Please design the lid for the battery in the back of a classroom robot. Children mustn't open it without a tool.

The datum is the middle of the pocket, on the flat back face; z points out. The pocket's mouth is 81.3 × 38.8 mm, with small round corners, and it is 21.5 mm deep. The pack is 18.8 mm thick and lies between two 2 mm foam pads, one of them stuck to your lid; each should be squeezed by about a third.

Pilot holes for 2.2 mm tapping screws are at (43.2, 9) and (-43.2, -9).

At negative x the pocket also opens through the robot's side, so that fingers can reach the battery's plug. That opening is 18 mm wide at the pocket's floor and widens by 1° a side toward the face. It is centred on y = 9.5, and its lower corners are rounded by 1 mm. The robot's skin there slopes from x = -47.5 at the face to -49.5 at the floor. Your lid closes this too. 10,000 a year.

One moulding should close both openings, so the lid is a plate with a flap that hangs down at one side. I mould it in PC-ABS, which takes knocks.

The plate is 92 × 43.5 × 2 mm, which covers the mouth and reaches both screws. It lies flat on the back, so 21.5 - 18.8 = 2.7 mm is left for two pads: 1.35 mm each, squeezed by a third.

A lip of 80.8 × 38.3 mm centres the lid, with about 0.25 mm of room all round. It is only 1.1 mm deep, because the pack lies 1.35 mm below the plate.

The flap is 1.6 mm thick at its foot and 1.8 mm at the plate, and reaches down 21.2 mm, 0.3 mm short of the floor. Its outside slopes with the skin. It is 17.4 mm wide at its foot and widens by 1° a side, so it keeps 0.3 mm at each edge and also leaves the mould. Its lower corners are rounded by 1 mm to clear those of the opening.

The flap alone wouldn't keep children out. A finger that pushes with 50 N, 5 mm above the foot, would bend the root with 50 × 16.2 = 810 N mm. On a section of 18.1 × 1.8 mm that makes 83 MPa, and PC-ABS yields at about 55 MPa. So I ask the designer of the robot's back for a rib on the floor of the opening, for the flap to rest against: 3 mm high, 1.2 mm thick and 16 mm long, with its outer face at x = -47.4, which leaves the flap 0.2 mm. Plate and rib then hold the flap 18.5 mm apart, and the same push bends it by no more than 50 × 18.5 / 4 = 231 N mm, halfway down. On 17.8 × 1.7 mm that makes 27 MPa. The rib, in PC-ABS too, takes up to 50 × 3 = 150 N mm, which makes 39 MPa. Until the robot's back has this rib, my lid doesn't keep children out, so it mustn't be made before then.

The inside corner between flap and plate is rounded by 1 mm, for a knock could start a crack in a sharp one.

CAD program (CadQuery, mm):

```python
"""Battery cover. Lies on the backpack at z = 0; its lip enters the pocket, and its flap hangs in the opening beside the plug."""

import math
import cadquery as cq

RIGHT, LEFT = -1, 1
SIDES = {RIGHT: "right", LEFT: "left"}
TAPPING_FREE = 2.4
WALL = 2
THIN_WALL = 1.6
ROOT = WALL / 2

TRUNK_HALF = 50.3
BACK_Y = 60
BATTERY, BATTERY_Z, POCKET_FLOOR = (69, 18.8, 37.5), 30.5, 38.5  # two 18650 cells
BAY_WIDTH = 11
FINGER_Z, FINGER_GAP, FLAP_PLAY = 40, 18, 0.3
LID_SCREWS, LID_SIZE = [(side * 43.2, BATTERY_Z - side * 9) for side in SIDES], (92, 43.5)
LID_FLAP = [(47.2, WALL), (49.5, POCKET_FLOOR + FLAP_PLAY - BACK_Y)]  # the outside of the cover's flap, which shuts that opening: x, height over the back


def flap_plan():
    """The opening in the shell's side, less play, as the battery cover sees it."""
    y, half, foot = FINGER_Z - BATTERY_Z, FINGER_GAP / 2 - FLAP_PLAY, LID_FLAP[1][1]
    wide = half - foot * math.tan(math.radians(1))
    points = [(y - half, foot), (y + half, foot), (y + wide, 0), (y + wide, WALL), (y - wide, WALL), (y - wide, 0)]
    return cq.Workplane("YZ", origin=(-TRUNK_HALF, 0, 0)).polyline(points).close().extrude(8, both=True)


def rounded_plate(width, height, radius, thickness):
    return cq.Workplane("XY").rect(width, height).extrude(thickness).edges("|Z").fillet(radius)


(x0, top), (x1, foot) = LID_FLAP
section = [(4 - x0, top), (-x0, top), (-x1, foot), (THIN_WALL - x1, foot), (THIN_WALL - x0, 0), (4 - x0, 0)]
flap = (
    cq.Workplane("XZ")
    .polyline(section)
    .close()
    .extrude(LID_SIZE[1], both=True)
    .edges(cq.selectors.NearestToPointSelector((-x0, 0, top)))
    .fillet(1.5)
    .edges(cq.selectors.NearestToPointSelector((THIN_WALL - x0, 0, 0)))
    .fillet(ROOT)  # round inside, against cracks
    .intersect(flap_plan())
    .faces("<Z")
    .edges("|X")
    .fillet(ROOT)  # clears the opening's round corners
)

lip_x, lip_y = BATTERY[0] + BAY_WIDTH + 0.8, BATTERY[2] + 0.8
lip = rounded_plate(lip_x, lip_y, 2.2, -1.1).cut(rounded_plate(lip_x - 2.4, lip_y - 2.4, 1, -1.1))

cover = (
    rounded_plate(*LID_SIZE, 5, WALL)
    .faces(">Z")
    .edges()
    .fillet(1)
    .union(lip)
    .union(flap)
    .faces(">Z")
    .workplane(origin=(0, 0, 0))
    .pushPoints([(-x, z - BATTERY_Z) for x, z in LID_SCREWS])
    .hole(TAPPING_FREE)
)

result = cover
```
